The 3 mm ABS cover of a robot drive is held to a cast bracket by M5 button-head screws from the side. This part sits in the cover at each upper screw and takes the clamping load, which the plastic must not see.

Requirements, measured outward from the bracket's flat side:

- The bracket has an M5 thread, 13 mm deep, square to that side.
- The cover's outer skin stands 8.8 mm out at the screw, and up to 9.2 mm within 7 mm of it, because the skin curves and leans.
- The hole in the cover is 12.2 mm across.
- The screw head, 9.5 mm across and 2.75 high, must lie below the skin.
- The part stays with the cover when that comes off, and keeps it from pulling away outward.
- 800 a year.

The screw should clamp metal on metal, so the part is a small cup whose floor bears on the bracket while the cover merely hangs on it.

Outside it is 12 mm, which leaves 0.1 mm all round for glue in the cover's hole. A 14 mm rim, 1 mm thick, lies over the skin and holds the cover even if the glue lets go. The rim's underside stands 9.3 mm from the bracket, just past the skin's highest point of 9.2, so it never squeezes the plastic.

The bore is 10 mm for the 9.5 mm head, and the floor is 2 mm thick with a 5.5 mm hole. The head then sits about 5.5 mm below the rim. A 12 mm screw reaches 10 mm into the bracket.

All of it is round, so it is turned from 6061 bar in two chuckings and anodised black. A 0.5 mm chamfer leads it into the hole.

The model, in OpenSCAD:

```openscad
// Screw cup.

$fn = 96;

CLEAR = 5.5;  // M5
LEAD_IN = 0.5;
CUP_RIM_D = 14;
CUP_RIM_T = 1;
CUP_D = 12;
CUP_BORE = 10;
CUP_L = [8.1, 9.3];  // from the bracket to the rim's underside: first for the cup at the lower screws, a part of its own, then for this one
CUP_FLOOR = 2;
length = CUP_L[1];
eps = 0.01;

module body() {
    rotate_extrude()
        polygon([
            [0, 0],
            [CUP_D / 2 - LEAD_IN, 0],
            [CUP_D / 2, LEAD_IN],
            [CUP_D / 2, length],
            [CUP_RIM_D / 2, length],
            [CUP_RIM_D / 2, length + CUP_RIM_T],
            [0, length + CUP_RIM_T]
        ]);
}

difference() {
    body();
    translate([0, 0, -eps])
        cylinder(d = CLEAR, h = CUP_FLOOR + 2 * eps);
    translate([0, 0, CUP_FLOOR])
        cylinder(d = CUP_BORE, h = length + CUP_RIM_T - CUP_FLOOR + eps);
}
```
